- Locates the battery of a small indoor courier robot on its steel base plate. 60 a year.
- Datum: the battery's centre on the plate's top face; x forward.
- Battery: 88 (x) x 130 (y) x 150 mm tall, 3.7 kg, all edges rounded 3 mm. It is lowered in from above at arm's length, and must stand flat.
- Plate: four M4 threads at x ±25, y ±45.
- A padded bar, not part of this job, holds the battery down from above.
- Hard braking of the empty robot reaches 3.1 m/s², so the battery pushes forward with about 12 N.
- Free room: x from -52 to 51, y ±75. A circuit board lies behind and motors in front, which swing back that far when the wheels drop.
- Dry, indoors.

The battery is already held down, so the tray only has to stop it sliding. A 12 N push needs little metal; the screws set the thickness. Their heads must lie below the floor so that the battery stands flat, and an M4 countersunk head is 2.5 mm deep. That calls for 3 mm sheet.

I laser cut it from 5052 aluminium, which folds well, and turn up a 20 mm lip on each side. The lips stand 0.5 mm clear of the battery all round: enough to lower it in blind, too little for it to rattle far. The inside bend radius is 3 mm, like the battery's own edges, so the case doesn't ride up on the bends. Each lip stops short of the corners, which leaves them open and needs no welding. Over the lips the tray measures 95 x 137 mm, inside the room given.

The model, in OpenSCAD:

```openscad
// Battery tray. x and y are the brief's; z = 0 is the ground under the robot, 75 mm below the plate's top face.

$fn = 96;
eps = 0.01;

PLATE_Z = 70;
PLATE_T = 5;
DECK_T = 3;
PLATE_TOP = PLATE_Z + PLATE_T;
BATTERY_L = 88;
BATTERY_W = 130;
BATTERY_Z = PLATE_TOP + DECK_T;
TRAY_SCREWS = [for (x = [-25, 25], y = [-45, 45]) [x, y]];
M4 = 4;
M4_CLEARANCE = 4.5;

module block(x0, x1, y0, y1, z0, z1) {
    translate([x0, y0, z0])
        cube([x1 - x0, y1 - y0, z1 - z0]);
}

// Holes down -Z of each place at height z; countersunk for an ISO 10642 screw of that size.
module holes(places, z, d, depth, countersink) {
    head = 1.12 * countersink;
    sink = head - d / 2;
    for (p = places)
        translate([p[0], p[1], z]) {
            translate([0, 0, -depth - eps])
                cylinder(h = depth + 2 * eps, d = d);
            translate([0, 0, -sink])
                cylinder(h = sink + eps, r1 = d / 2, r2 = head + eps);
        }
}

// A square bend of radius thick and its leg. It starts at the origin on the sheet's inner face,
// runs along +x, and the leg reaches that far along +z; the sheet ends toward +y.
module flange(length, reach, thick) {
    root = 1; // overlap into the sheet
    rotate([90, 0, 90])
        linear_extrude(length) {
            intersection() {
                translate([0, thick])
                    difference() {
                        circle(2 * thick);
                        circle(thick);
                    }
                translate([0, -2 * thick])
                    square(3 * thick);
            }
            translate([thick, thick])
                square([thick, reach - thick]);
            translate([-root, -thick])
                square([root, thick]);
        }
}

t = DECK_T;
x = BATTERY_L / 2 + 0.5 - t;
y = BATTERY_W / 2 + 0.5 - t;

difference() {
    union() {
        block(-x, x, -y, y, PLATE_TOP, BATTERY_Z);
        for (turn = [0, 180]) {
            rotate(turn)
                translate([4 - x, y, BATTERY_Z])
                    flange(2 * x - 8, 20, t);
            rotate(turn - 90)
                translate([4 - y, x, BATTERY_Z])
                    flange(2 * y - 8, 20, t);
        }
    }
    holes(TRAY_SCREWS, BATTERY_Z, M4_CLEARANCE, t, countersink = M4);
}
```
